- Stiffens the lower half of a router's cross beam against bending fore and aft.
- The beam's face plate is 6 mm thick. Below its window a strip 54 mm high is left, with a guide rail on the front. Datum: the strip's back face, at the rail's centre line.
- Uprights close both ends, 750 mm apart inside. Their rear edges lie 48 mm behind the datum.
- The rail's tapped holes come through 15 mm above and below the centre line and must stay open.
- Worst load: 170 N fore or aft at mid-span, from the cutter's leverage.
- Strip and rib together may bend 0.1 mm, taken as resting freely on the uprights.
- Welded frame, painted; 20 a year.

Alone, the 54 x 6 mm strip would bend 7.5 mm under 170 N at mid-span, so nearly all the stiffness must come from here. A flat bar standing square to the strip, on the rail's line, makes a T with it. Depth is what counts: 25 mm of 6 mm plate would still let it bend 0.22 mm, and 48 mm brings it to 0.04 mm. At 48 mm the rib also ends flush with the uprights' rear edges and can be welded to them along its full depth.

So it is a plain strip of S235, 750 x 48 x 6 mm, laser-cut with the rest of the frame. It needs no tabs, as the weld jig holds it. With 3 mm each side of the centre line, it stays 12 mm clear of the rail holes' centres.

CAD program (build123d, mm):

```python
"""Lower beam rib.

y runs rearward from the strip's back face, z up from the rib's underside, 3 mm below the rail's centre line.
"""

from build123d import *

PLATE = 6
RAIL_HEIGHT = 27
SPAN = 750
GANTRY_REAR = 59
Y_AXIS_Y = -22
BEAM_Y = Y_AXIS_Y + RAIL_HEIGHT
BEAM_RIB_W = GANTRY_REAR - BEAM_Y - PLATE
FROM_EDGE = (Align.CENTER, Align.MIN)


def holes(points, d):
    with Locations(*points):
        Hole(d / 2)


def tapped(table):
    for size, points in table.items():
        holes(points, size)


length = SPAN
width = BEAM_RIB_W
thickness = PLATE
taps = None

with BuildPart() as part:
    with BuildSketch():
        Rectangle(length, width, align=FROM_EDGE)
    extrude(amount=thickness)
    tapped(taps or {})

result = part.part
```
